On a tracked robot, two drive hubs and two idler bearings are each kept on a 30 mm shaft by a disc at the shaft's end, which makes 120 discs a year. Taking the seating face as datum, the shaft stops 1 mm below it with an M8 thread in its centre; the disc bears on a hub of 30 mm bore or on a bearing's inner ring, 30 inside and 40 outside, whose seal and outer ring must stay free, and in both places a wall stands 8 mm above the datum. Skid turns push the wheel outward with up to 1.2 kN, and water can reach the hubs.

One disc has to suit both seats, so the tighter limit of each sets its size.

The outside is 40 mm with a 0.5 mm chamfer on the seating side. It bears on the inner ring and stops short of the bearing's seal. The thickness is 7 mm, which leaves 1 mm to the wall above. No screw head can stand proud there, so the 9 mm hole has a 90 degree countersink, 17.9 mm wide, that takes an M8 countersunk head flush.

Because the shaft ends 1 mm low, the screw pulls the disc onto hub or ring and never onto the shaft. The side push of 1.2 kN shears the metal round the screw's head, 17.9 mm across and 7 thick, with only 3 MPa.

I turn it from 304 bar and face the seating side in a second step, so that it clamps squarely. Tumbling takes off the burrs.

The model, in CadQuery:

```python
"""End washer."""

import cadquery as cq

CLEAR = {3: 3.4, 4: 4.5, 5: 5.5, 6: 6.6, 8: 9, 10: 11}
SINK = 2.24  # an ISO 10642 head, in diameters
END_SINK = SINK * 8
END_WASHER_D = 40
END_WASHER_T = 7

washer = (
    cq.Workplane("XY")
    .circle(END_WASHER_D / 2)
    .extrude(END_WASHER_T)
    .faces("<Z").edges().chamfer(0.5)
    .faces(">Z").edges().chamfer(1)
    .faces(">Z").workplane()
    .cskHole(CLEAR[8], END_SINK, 90)
)

result = washer
```
